The operator's touchscreen sits in a door at the front of a cooling cabinet. One of the three pumps is also serviced through this opening.
- Opening: 866 mm wide, from 76.2 to 1,923.8 mm above the floor. A stop runs up both sides, 26 mm behind the outer face, with 6 mm foam to be squeezed to 4.
- Datum: the opening's vertical centre line, and the floor.
- Screen: body 396 × 252 mm, bezel 412 × 268, 3.3 kg, centred at height 1,430.
- Three surface hinges at heights 250, 1,000 and 1,750, pin axis 431.5 mm to the left. Each swinging leaf takes M5 screws 16 mm from the axis, 17 mm above and below centre.
- Two lever latches at heights 400 and 1,600: body 32 × 28 mm centred 342 mm to the right, M4 screws at 298 mm, 15 mm above and below.
- Opens at least 100 degrees. 200 a year.

Foam and stop settle the depth: 26 − 4 = 22 mm. I fold a tray that deep from 1.9 mm DC01 steel and turn the upright flanges back by 18 mm. They stiffen the long edges and give the foam a flat face. With 3 mm gaps all round, the tray is 860 × 1,841.6 mm.

The screen drops into a 397 × 253 mm cut-out, half a millimetre clear all round and covered by its bezel. The latches get 33 × 29 mm windows and 4.5 mm screw holes.

At the hinges, six 6.4 mm holes take M5 clinch nuts, because 1.9 mm of sheet is too thin for a useful thread. Door and screen weigh about 28 kg. That is 275 N × 0.43 m / 1.5 m = 80 N of pull at the top hinge, which is little.

The cut-outs are made by laser with the blank, so they cost no extra set-up. The clinch nuts are pressed in next, while the sheet is flat, because the 18 mm returns stand over them once it is folded. Folding and powder coating follow, with the nuts' threads plugged against the powder.

The model, in CadQuery:

```python
"""Door. The origin lies in its outer face, on the opening's centre line and 1,000 mm above the floor; y points into the cabinet."""

import cadquery as cq

HEIGHT = 2000
SHEET = 1.9
RELIEF = 2.5  # a flange ends so many thicknesses short of a corner
RAIL = 76.2
POST, MULLION = 90, 60
SEAT = 26
FOAM = 6
SQUEEZE = 2
NARROW, DOOR, WIDE = 564, 866, 846
BAYS = (NARROW, NARROW, DOOR, WIDE)
BAY_LEFT = [POST + sum(BAYS[:i]) + i * MULLION for i in range(len(BAYS))]
BAY_X = [left + bay / 2 for left, bay in zip(BAY_LEFT, BAYS)]
GAP = 3
RETURN = 18
OPENING = HEIGHT - 2 * RAIL
LATCH_Z = [HEIGHT / 2 + i * 750 for i in (-1, 0, 1)]
LEVER_X, LEVER_Z = 320, [HEIGHT / 2 + i * 600 for i in (-1, 1)]
LEVER_PIVOT = (22, 4)
LEVER_SCREWS = ((-22, -15), (-22, 15))
HINGE_X = BAY_LEFT[2] + GAP / 2
HINGE_HOLE = (16, 17)
SCREEN_BODY = (396, 252, 45)
SCREEN_Z = 1430
CLINCH = {5: (6.4, 8.7, 2), 6: (8.7, 11, 4)}  # thread: hole, body, height of a clinch nut


def block(width, depth, height, y=0):
    """A box centred in x and z that starts at the given y."""
    return cq.Workplane("XY", origin=(0, y, 0)).box(width, depth, height, centered=(True, False, True))


def tray(t, width, depth, height, back):
    """A sheet on y = 0 with four flanges toward +y; the upright ones turn back inward."""
    corner = RELIEF * t
    length = height - 2 * corner
    uprights = (
        block(width, depth, length).edges("|Z").fillet(2 * t)
        .cut(block(width - 2 * t, depth - 2 * t, length, t).edges("|Z").fillet(t))
        .cut(block(width - 2 * back, depth, length, t))
    )
    ends = (
        block(width - 2 * corner, depth, height).edges("|X and <Y").fillet(2 * t)
        .cut(block(width, depth, height - 2 * t, t).edges("|X and <Y").fillet(t))
    )
    return uprights.union(ends)


levers = [(LEVER_X, z - HEIGHT / 2) for z in LEVER_Z]
hinge_x = HINGE_X + HINGE_HOLE[0] - BAY_X[2]

screen = (
    cq.Workplane("XZ")
    .center(0, SCREEN_Z - HEIGHT / 2)
    .rect(SCREEN_BODY[0] + 1, SCREEN_BODY[1] + 1)
    .extrude(-SHEET)
    .edges("|Y").fillet(1)
)
lever_pivots = (
    cq.Workplane("XZ")
    .pushPoints([(x + LEVER_PIVOT[0], z) for x, z in levers])
    .rect(33, 29)
    .extrude(-SHEET)
    .edges("|Y").fillet(1)
)
lever_screws = (
    cq.Workplane("XZ")
    .pushPoints([(x + dx, z + dz) for x, z in levers for dx, dz in LEVER_SCREWS])
    .circle(2.25)
    .extrude(-SHEET)
)
hinge_holes = (
    cq.Workplane("XZ")
    .pushPoints([(hinge_x, z - HEIGHT / 2 + dz) for z in LATCH_Z for dz in (-HINGE_HOLE[1], HINGE_HOLE[1])])
    .circle(CLINCH[5][0] / 2)
    .extrude(-SHEET)
)

result = (
    tray(SHEET, DOOR - 2 * GAP, SEAT - FOAM + SQUEEZE, OPENING - 2 * GAP, RETURN)
    .cut(screen)
    .cut(lever_pivots)
    .cut(lever_screws)
    .cut(hinge_holes)
)
```
